A touch display in a portable instrument is held up against its window by a foam frame. We need the support under that foam, which also takes the push of fingers on the screen. The datum is the middle of the display's back, with x to the rear and z up, in millimetres.

The foam frame is 80 x 50 and 1.1 high when squeezed. The housing offers four bosses for 2.2 mm tapping screws, with their ends at z = -1.1: two at x = -44.4, y = ±22.5 and two at x = 44.3, y = ±15.5. Other bosses, 4.7 across, pass at (-46.7, ±15) and (44.3, ±23).

The display's ribbon is 20.5 wide. It comes down behind the display in the middle, at x = 43, then narrows to 15 and runs forward underneath to x = 27, with its upper face at z = -2.2. Nothing may touch it.

Quantity: 1,500 a year, one per instrument.

Between the foam and the ribbon there is only 1.5 mm of height, with the thinner foam asked for below, for a plate that must stay flat over 80 x 50 mm. Steel does that well enough for the foam at 1 mm; a plastic sheet of the same thickness would be some ninety times more flexible. Galvanised sheet needs no further coating. The part is flat, so laser cutting makes it without a die.

The plate measures 82 x 52 mm and reaches 1 mm past the foam all round, so the frame is backed along its whole width. With the bosses and the foam of the brief it would lie 0.1 mm clear of the ribbon at rest, which is too little. Take it as a strip 52 mm wide on screws 88.7 mm apart, with 20 N from foam and finger spread along it: it sags 5 x 20 x 88.7³ / (384 x 210,000 x 4.33) = 0.2 mm in the middle and just over 0.1 mm above the ribbon's front end, and would touch it. So the housing's designer is asked to make the four bosses, which hang from above, 0.4 mm shorter, with their ends at z = -0.7 and their holes still 5 mm deep for the 5.5 mm screws. The foam's designer is asked for foam 1 mm thick, squeezed to 0.7. The plate is drawn to suit, with its underside 1.7 mm below the display's back: it clears the ribbon by 0.5 mm at rest, and by nearly 0.4 mm under that load.

Four ears, 7 mm wide, carry it to the bosses. They pass the neighbouring bosses with about 1.7 mm to spare. The rear pair leaves 24 mm between them for the 20.5 mm ribbon. The holes are 2.5 mm for the 2.2 mm screws, and the corners are rounded to 1 mm.

CAD program (build123d, mm):

```python
"""Display tray. Its origin lies in the middle of its underside, 1.7 mm below the display's back.

DISPLAY_X and TRAY_SCREWS count x from the instrument's nose.
"""

import math
from build123d import *

TAPPING_HOLE = 2.5
DISPLAY_X = 68.7
DISPLAY_L = 83
TRAY_T, TRAY_W, TRAY_EAR = 1, 52, 7  # steel tray under the display
TRAY_SCREWS = [(24.3, -22.5), (24.3, 22.5), (113, -15.5), (113, 15.5)]  # in its ears
PANEL_R = 1
CUT = Mode.SUBTRACT

with BuildPart() as tray:
    with BuildSketch() as blank:
        Rectangle(DISPLAY_L - 1, TRAY_W)
        with Locations(*[(x - DISPLAY_X - math.copysign(1, x - DISPLAY_X), y) for x, y in TRAY_SCREWS]):
            Rectangle(TRAY_EAR + 1.6, TRAY_EAR)
        fillet(blank.vertices(), PANEL_R)
        with Locations(*[(x - DISPLAY_X, y) for x, y in TRAY_SCREWS]):
            Circle(TAPPING_HOLE / 2, mode=CUT)
    extrude(amount=TRAY_T)

result = tray.part
```
